Rear half of an eight-channel pipette's head, split through the cylinders' axes. Heights start at the lower edge of the skin that slides over it, 2 mm below this half's own; x at its middle.

- Cylinders: 7.4 mm, 9 mm pitch; groove between 8.76 mm shoulders from 21.75 to 23 mm, with keys 2 mm wide, 8.4 mm across.
- Piston bar: 10 mm deep, underside at 60.5 mm, drops 18 mm.
- Rod bush: 5.2 mm, from 71 to 106 mm; 6.4 mm collar from 75 to 90 mm.
- Return spring: 6.8 mm, stands at 94 mm.
- Swivel bearing: bore 14.0 mm at its foot (77 mm), 13.7 mm at 94 mm; clip with 11.8 mm bore, 1 mm thick, at 99 mm, pushed up by a wave washer with 70 N.
- Front half: spigots 3.8 × 1.1 mm, cored for 2.2 mm screws, at x ±39.7, heights 16 and 68; pegs 1.8 × 1.1 mm at x ±4.7, heights 73 and 92.
- Sliding skin over the middle: inside 9.4 mm from the split at the foot, 10.9 mm at 56; 1.6 mm thick; slides down 5 mm.

Each tip pushes up 4 N. Ethanol wiping. 20,000 yearly.

Most of this half is seats for other parts, so I mould it in one shot, in PP-GF30: stiff, and unharmed by ethanol. The shell's walls are 1.3 mm. The neck is thicker: 2.4 mm round the return spring, 4.2 mm at the bush's upper seat and 5.4 mm at the lower one. So the gate must be at the lower seat, which can then still be packed when the thin walls have frozen; otherwise it sinks. The upper seat is fed through 2.4 mm of wall and may still sink a little: measure it on the first mouldings, and correct its core if the bush is loose.

A shelf 1.15 mm thick enters the cylinders' grooves and takes the tips' push. Keyed seats, 0.06 mm larger a side than the barrels, set pitch and angle. Two ribs stand 5.2 mm from the split and keep the piston bar from swinging, with 0.2 mm of clearance.

The neck holds the rod's bush in two seats, each 4 mm long, which shut in its collar. Above them are a well for the return spring and a groove for the clip. Half of the clip's 70 N rests on 10 mm² of this half's groove, on its upper face: 3.5 MPa, little for PP-GF30. The neck's outside tapers from 13.9 to 13.5 mm with its bearing, and a shoulder at 77 mm meets the bearing's foot.

Outside, the middle is sunk 0.2 mm clear of the skin, its crown 5 mm more for the skin's stroke, and the side fields stand flush with it. The screws' heads sit in wells, 2.5 mm behind the split. Recesses 0.03 mm larger a side than spigots and pegs line up the halves.

The part in FreeCAD (millimetres):

```python
"""Back cover, drawn from the split (y = 0) towards -Y, here called the front; in the head it is turned half round about Z."""

import FreeCAD as App
import Part
from FreeCAD import Vector
from math import atan, cos, pi, radians, sin, tan

DRAFT = 0.6
SLOPE = tan(radians(DRAFT))
WALL, COVER_WALL = 1.6, 1.3
FRONT, UP = Vector(0, -1, 0), Vector(0, 0, 1)
CHANNELS, PITCH = 8, 9
EJECT = 10
RELEASE = EJECT / 2
MODULE_Z = 76
MODULE_W, MODULE_H, MODULE_D, FOOT_D, CROWN_Z, EDGE_R = 92.4, 78.6, 25, 22, 56, 4.5
BAND_H, PANEL_TOP_X, PANEL_FOOT_X, PANEL_R, SEAM, SEAM_X = 10.7, 15.8, 19.2, 6, 0.3, 44.8
CHEEK_X = 43.7
FLOOR_Z = 2
SHELF_Z = 21.6
GLAND_Z = 24.6
CYLINDER_TOP = 30.8
KEY_W = 2
KEY_L = 8.4
BARREL_R = 3.7
GUIDE_X = 27
SCREWS = [(x, z) for x in (-39.7, 39.7) for z in (16, 68)]
SCREW_Y = 2.5
WELL_Z = 94
WELL_R = 4.4
ADAPTER_Z = 77
NECK_R = 6.75
NECK_TOP = 102
NECK_FOOT_R = NECK_R + SLOPE * (WELL_Z - ADAPTER_Z)
BUSH_Z = 71
BUSH_R = 2.6
BUSH_SEAT = 4
DOWELS, DOWEL_R, BOSS_SPIGOT_R, DOWEL_H = [(x, z) for x in (-4.7, 4.7) for z in (BUSH_Z + 2, WELL_Z - 2)], 0.9, 1.9, 1.1
HANDLE_Z = 162
ADAPTER_H = 8
WAVE_H = 4
SHIM_T = 1
CLIP_T = 1
CLIP_R = 5.9
CLIP_Z = ADAPTER_H + WAVE_H + SHIM_T
RISE = HANDLE_Z - MODULE_Z


def turned(*points, arc=360):
    """Revolves (radius, z) corners about Z: all round, or a sector that starts at -X and turns to the front."""
    corners = [Vector(-r, 0, z) for r, z in points]
    section = Part.Face(Part.makePolygon(corners + corners[:1]))
    return section.revolve(Vector(0, 0, 0), UP, arc)


def tube(inner, outer, z0, z1):
    return turned((inner, z0), (outer, z0), (outer, z1), (inner, z1))


def rib(x0, x1, z0, z1, y, depth):
    """A bar from y towards the front, which widens with the draft."""
    grow = SLOPE * depth
    return Part.makeWedge(x0 - grow, y - depth, z0 - grow, z0, x0,
                          x1 + grow, y, z1 + grow, z1, x1)


def module_form(inset=0, half_w=None, floor=0, drop=0):
    """The front half of the module's outside, or of a layer inside it; drop lowers the crown."""
    half_w = half_w or MODULE_W / 2 - inset
    lean, y, top = (MODULE_D - FOOT_D) / 2 / CROWN_Z, inset - MODULE_D / 2, MODULE_H - inset - drop
    start = -half_w - 1

    def flank(z):
        return Vector(start, y + lean * (CROWN_Z - z), z)

    ridge = Vector(start, 0, top)
    sides = Part.makePolygon([ridge, Vector(start, 0, floor), flank(floor + SLOPE * FOOT_D / 2), flank(CROWN_Z - drop)])
    crown = Part.BezierCurve()
    crown.setPoles([flank(CROWN_Z - drop), flank(top - 9), Vector(start, 0.65 * y, top - 0.2), ridge])
    form = Part.Face(Part.Wire(sides.Edges + [crown.toShape()])).extrude(Vector(-2 * start, 0, 0))

    # The ends lean in by 1 degree towards the front
    back_w, front_w = half_w + tan(radians(1)), half_w - 20 * tan(radians(1))
    form = form.common(Part.makeWedge(-front_w, -20, -5, -5, -back_w, front_w, 1, 100, 100, back_w))
    edges = [e for e in form.Edges
             if abs(e.CenterOfMass.x) > 1 and e.CenterOfMass.y < -1 and e.CenterOfMass.z > floor + 1]
    return form.makeFillet(EDGE_R - inset, edges)


def wings(inset):
    """The two fields beside the sliding skin, where the cover stands flush with it."""
    radius = PANEL_R - inset
    lean = atan((PANEL_FOOT_X - PANEL_TOP_X) / (80 - BAND_H - inset))
    centre_x = PANEL_FOOT_X + inset - radius * tan(lean) + radius / cos(lean)
    centre_z = BAND_H + inset + radius

    def outline(y, r):
        side, middle, foot = [Vector(centre_x + r * cos(a), y, centre_z + r * sin(a))
                              for a in (pi + lean, 1.25 * pi + lean / 2, 1.5 * pi)]
        top = Vector(side.x - (80 - side.z) * tan(lean), y, 80)
        lines = Part.makePolygon([foot, Vector(50, y, foot.z), Vector(50, y, 80), top, side])
        return Part.Wire([Part.Arc(side, middle, foot).toShape()] + lines.Edges)

    field = Part.makeLoft([outline(0, radius), outline(-14, radius - 14 * SLOPE)], True, True)
    return Part.makeCompound([field, field.mirror(Vector(0, 0, 0), Vector(1, 0, 0))])


def cover_form(inset):
    """Flush wings, and a sunk middle over which the skin slides."""
    form = module_form(inset).common(wings(inset))
    middle = module_form(WALL + 0.2 + inset, CHEEK_X - SEAM - inset, FLOOR_Z + inset, RELEASE)
    return form.fuse(middle).removeSplitter()


def cover(boss_r):
    clip, low, high = RISE + CLIP_Z, BUSH_Z + BUSH_SEAT, WELL_Z - BUSH_SEAT

    # a fine line sets off each end
    seams = Part.makeCompound([Part.makeBox(SEAM, MODULE_D, MODULE_H, Vector(x, -MODULE_D / 2, 0))
                               for x in (-SEAM_X - SEAM, SEAM_X)])
    seams = seams.cut(module_form(SEAM))

    # less the cylinders' shelf, the bar's guide ribs and the screw bosses
    shelf_z = SHELF_Z + 0.78
    solids = [rib(-MODULE_W / 2, MODULE_W / 2, shelf_z - 1.15 / 2, shelf_z + 1.15 / 2, 0, 14)]
    for x, z in SCREWS:
        solids.append(Part.makeCone(boss_r, boss_r + 14 * SLOPE, 14, Vector(x, 0, z), FRONT))
    for x in (-GUIDE_X, GUIDE_X):
        solids.append(rib(x - 0.5, x + 0.5, CYLINDER_TOP + 5, CYLINDER_TOP + 5 + MODULE_H, -5.2, 9))
    room = cover_form(COVER_WALL).cut(solids)

    neck = turned((0, CROWN_Z), (8, CROWN_Z), (8, ADAPTER_Z), (NECK_FOOT_R + 0.3, ADAPTER_Z), (NECK_FOOT_R, ADAPTER_Z + 0.5), (NECK_R, WELL_Z),
                  (NECK_R, NECK_TOP - 0.4), (NECK_R - 0.4, NECK_TOP), (0, NECK_TOP), arc=180)
    shell = cover_form(0).cut(seams).fuse(neck).removeSplitter().cut(room)

    # Two seats that shut in the guide bush, the spring's well, the clip's groove, and keyed seats for the cylinders
    cuts = [turned((0, CROWN_Z), (6, CROWN_Z), (6, BUSH_Z), (BUSH_R, BUSH_Z), (BUSH_R, low), (WELL_R, low), (WELL_R, high), (BUSH_R, high),
                   (BUSH_R, WELL_Z), (WELL_R, WELL_Z), (WELL_R, NECK_TOP), (0, NECK_TOP)),
            tube(CLIP_R, 8, clip - 0.2, clip + CLIP_T)]
    key_w, key_l = KEY_W + 0.12, KEY_L + 0.3
    for i in range(CHANNELS):
        x = (i - (CHANNELS - 1) / 2) * PITCH
        cuts.append(Part.makeCylinder(BARREL_R + 0.06, GLAND_Z, Vector(x, 0, 0)))
        cuts.append(Part.makeBox(key_w, key_l, 2.5, Vector(x - key_w / 2, -key_l / 2, SHELF_Z - 0.5)))
    return shell.cut(cuts).removeSplitter()


def dowels(gap):
    """Recesses, larger by gap a side, for the front half's tapered pegs and spigots, which line the covers up."""
    depth = DOWEL_H + 5 * gap
    pegs = [(x, z, DOWEL_R + gap) for x, z in DOWELS] + [(x, z, BOSS_SPIGOT_R + gap) for x, z in SCREWS]
    return [Part.makeCone(r, r - depth * tan(radians(5)), depth, Vector(x, 0, z), FRONT) for x, z, r in pegs]


back = cover(3.4).cut(dowels(0.03))

# screw wells
wells = []
for x, z in SCREWS:
    wells.append(Part.makeCylinder(1.2, 2 * SCREW_Y, Vector(x, 0, z), FRONT))
    wells.append(Part.makeCone(2.3, 2.45, 12, Vector(x, -SCREW_Y, z), FRONT))

result = back.cut(wells).removeSplitter()
Part.show(result)
```
